Background: the first reduction in a truck's traction drive, between an upright motor and the bevel pinion's shaft beside it.
- Ratio 3.4:1 at 88 mm centres
- Mating pinion: module 2, 20 teeth, 20° pressure angle, 26 wide, hardened; its lower face is 4.75 mm above the bearing's inner ring
- Motor torque 9.7 N m, 22 N m at peak, in both directions, at up to 2,750 rpm
- Shaft 25 mm, with a key 8 x 7 x 20
- Below, from the bearing's inner ring as datum: the wheel rests on that ring; a fixed retainer of 47 mm bore surrounds it, with screw heads up to 3.5 mm above the datum
- Housing bore 152 mm; splash oil
- 150 a year

The pinion and the centres fix the teeth: module 2 and 68 of them, 140 mm over the tips, which leaves 6 mm to the housing.

At peak the tooth force is 22 N m / 20 mm = 1.1 kN. Over a 24 mm face that bends a tooth to about 55 MPa, so wear decides the steel. I hob the wheel from 16MnCr5 and case-harden it to match the pinion. The pinion is 2 mm wider, which keeps the whole face in mesh if the wheel sits a little high.

The toothed disc can't sit on the bearing's ring, because the retainer's screws are in the way. A hub of 36 mm, 4.75 long, passes through the retainer and holds the disc 1.25 mm over the heads.

The key carries 75 N m at peak, 6 kN at the shaft's surface. On its 12 mm straight length that is about 165 MPa.

The part in build123d (millimetres):

```python
"""Spur wheel. z = 0 is the underside of its toothed disc; the bearing's inner ring, the brief's datum, is at z = -4.75."""

import math
from build123d import *

Z = Vector(0, 0, 1)
SIDES = (-1, 1)
SPUR_M = 2
SPUR_Z2 = 68
SPUR_Z = 258
SPUR_W = 24
PAN_FLOOR = 250
BEARINGS = {"32008": (40, 68, 19, 19, 14.5), "30206": (30, 62, 17.25, 16, 14), "30205": (25, 52, 16.25, 15, 13)}  # ISO 355: d, D, T, B, C


def polar(r, angle, centre=(0, 0)):
    return centre[0] + r * math.cos(math.radians(angle)), centre[1] + r * math.sin(math.radians(angle))


def outline(*points):
    """A face within corners (x, y) or (x, y, radius)."""
    spots, bits = [Vector(p[0], p[1]) for p in points], []
    for k, p in enumerate(points):
        here = spots[k]
        if len(p) < 3 or not p[2]:
            bits.append([here])
            continue
        back, on = (spots[k - 1] - here).normalized(), (spots[(k + 1) % len(spots)] - here).normalized()
        half = math.acos(back.dot(on)) / 2
        reach = p[2] / math.tan(half)
        bits.append([here + back * reach, here + (back + on).normalized() * (p[2] / math.sin(half) - p[2]), here + on * reach])
    edges = []
    for bit, following in zip(bits, bits[1:] + bits[:1]):
        if len(bit) == 3:
            edges.append(Edge.make_three_point_arc(*bit))
        if (following[0] - bit[-1]).length > 1e-6:
            edges.append(Edge.make_line(bit[-1], following[0]))
    face = Face(Wire(edges))
    return face if face.normal_at().Z > 0 else -face


def rectangle(x0, x1, y0, y1, r=0):
    return outline((x0, y0, r), (x1, y0, r), (x1, y1, r), (x0, y1, r))


def teeth(module, count, backlash=0.16):
    """An involute spur gear of 20 degrees with a tooth on +x."""
    pitch = module * count / 2
    base, root, tip = pitch * math.cos(math.radians(20)), pitch - 1.25 * module, pitch + module
    involute = lambda r: math.degrees(math.tan(a := math.acos(min(base / r, 1))) - a)
    half = lambda r: math.degrees((math.pi * module - backlash) / 4 / pitch) + involute(pitch) - involute(r)
    start, edges = max(base, root), []
    flank = [start + (tip - start) * f for f in (0, 0.4, 1)]
    for k in range(count):
        at = lambda r, side, k=k: polar(r, 360 * k / count + side * half(r))
        edges += [Edge.make_three_point_arc(*[at(r, -1) for r in flank]), Edge.make_three_point_arc(at(tip, -1), at(tip, 0), at(tip, 1)),
                  Edge.make_three_point_arc(*[at(r, 1) for r in flank[::-1]]),
                  Edge.make_three_point_arc(at(root, 1), at(root, 0, k + 0.5), at(root, -1, k + 1))]
        if start > root:
            edges += [Edge.make_line(at(root, side), at(start, side)) for side in SIDES]
    return Face(Wire(edges))


def block(x0, x1, y0, y1, z0, z1, r=0, mode=Mode.ADD):
    extrude(Pos(0, 0, z0) * rectangle(x0, x1, y0, y1, r), z1 - z0, dir=Z, mode=mode)


def boss(d, z0, z1, points=((0, 0),), on=Plane.XY, mode=Mode.ADD):
    with Locations(*[on.location * Pos(x, y, (z0 + z1) / 2) for x, y in points]):
        Cylinder(d / 2, abs(z1 - z0), mode=mode)


def drill(d, points=((0, 0),), on=Plane.XY, depth=None):
    """Holes into a face; through the whole piece if they have no depth."""
    boss(d, *((-depth, 0) if depth else (-2000, 2000)), points, on, Mode.SUBTRACT)


def hub_keyway(d, width, depth):
    block(0, d / 2 + depth, -width / 2, width / 2, -500, 500, mode=Mode.SUBTRACT)


SPUR_HUB = PAN_FLOOR + BEARINGS["30205"][2] - BEARINGS["30205"][4]
SPUR_WHEEL = (SPUR_M, SPUR_Z2, SPUR_W, 25, (8.05, 3.3), (36, SPUR_Z - SPUR_HUB))


def make_gear(module, count, width, bore, key, hub=None):
    with BuildPart() as gear:
        extrude(teeth(module, count), width, dir=Z)
        if hub:
            boss(hub[0], -hub[1], 0)
        drill(bore)
        hub_keyway(bore, *key)
    return gear.part


result = make_gear(*SPUR_WHEEL)
```
